The front disc of a closed pump impeller, 400 a year. It covers the vanes and leads oil into the eye. Datum: the vanes' front edges, on the shaft's axis, counting toward the inlet.

The impeller behind it is stainless 316, 92 mm in diameter, with six vanes. Each vane carries a round tenon, 2.5 mm in diameter and 2 mm long, on a 60.5 mm circle. The inlet's passage is 28 mm wide. A fixed bronze ring with a 32 mm bore reaches from 5.8 to 11.8 mm and must limit leakage back to the inlet. The casing's inner wall stands at 5.8 mm outside that ring, and its floor at 11.8 mm inside it.

It turns at 3400 rpm in thermal oil, from −25 to 200 °C, and raises about 1 bar.

Disc and neck in one piece suit an investment casting, in the impeller's own 316 so that the two weld and expand alike. The disc is 92 mm across and 2 mm thick, as deep as the tenons are long. Six 2.8 mm holes drop over the tenons, which place the disc and are then plug-welded from outside.

The neck has a 28 mm bore, like the passage, and ends at 10.5 mm, 1.3 mm short of the casing's floor. It overlaps the bronze ring by 4.7 mm. There its diameter is 31.6 mm, so 0.2 mm is left on each side to throttle the leak.

Welding would spoil that gap. The neck is therefore made 0.5 mm a side larger and cut to size afterwards, true to the impeller's bore, from 4.5 mm outward. Radii of 2 mm ease the oil into the vanes and strengthen the neck's root.

The part in OpenSCAD (millimetres):

```openscad
// Impeller shroud. Its neck is cut true to the impeller's bore once the two are welded.

$fn = 192;
eps = 0.01;

function bolt_circle(d, count, start = 0) =
    [for (k = [0 : count - 1]) let (a = start + 360 * k / count) d / 2 * [cos(a), sin(a)]];

LEAD_IN = 0.5;  // chamfer of turned pieces
IMPELLER_D = 92;
VANES = 6;
EYE_D = 28;
NECK_D = 32;
NECK_L = 10.5;
COVER_DISC_T = 2;
NECK_PLAY = 0.2;  // a side
NECK_STOCK = 0.5;  // a side
NECK_ROOT = 4.5;  // above its root the neck is cut to size after welding
VANE_ARC = [[17, 0], [25, 17], [20, 39]];
TENON_HOLE = 2.8;
TENONS = bolt_circle(2 * norm(VANE_ARC[1]), VANES, atan2(VANE_ARC[1][1], VANE_ARC[1][0]));

trued = true;

eye = EYE_D / 2;
neck = NECK_D / 2 - NECK_PLAY;
rim = IMPELLER_D / 2;
root = neck + NECK_STOCK;
fillet_r = 2;
neck_chamfer = NECK_STOCK + LEAD_IN;

// Points of an arc from angle a to angle b
function arc(centre, r, a, b, steps = 24) =
    [for (i = [0 : steps]) let (t = a + (b - a) * i / steps) centre + r * [cos(t), sin(t)]];

// Outline (radius, z) of the shroud before its neck is cut to size
module outline() {
    polygon(concat(
        arc([eye + fillet_r, fillet_r], fillet_r, 180, 270),
        [[rim, 0], [rim, COVER_DISC_T]],
        arc([root + fillet_r, COVER_DISC_T + fillet_r], fillet_r, 270, 180),
        [[root, NECK_L - neck_chamfer], [root - neck_chamfer, NECK_L], [eye, NECK_L]]
    ));
}

// Through holes along z
module holes(d, spots) {
    for (p = spots)
        translate([p[0], p[1], -eps])
            cylinder(d = d, h = NECK_L + 2 * eps);
}

difference() {
    rotate_extrude()
        difference() {
            outline();
            if (trued)
                translate([neck, NECK_ROOT])
                    square([rim - neck, NECK_L - NECK_ROOT + eps]);
        }
    holes(TENON_HOLE, TENONS);
}
```
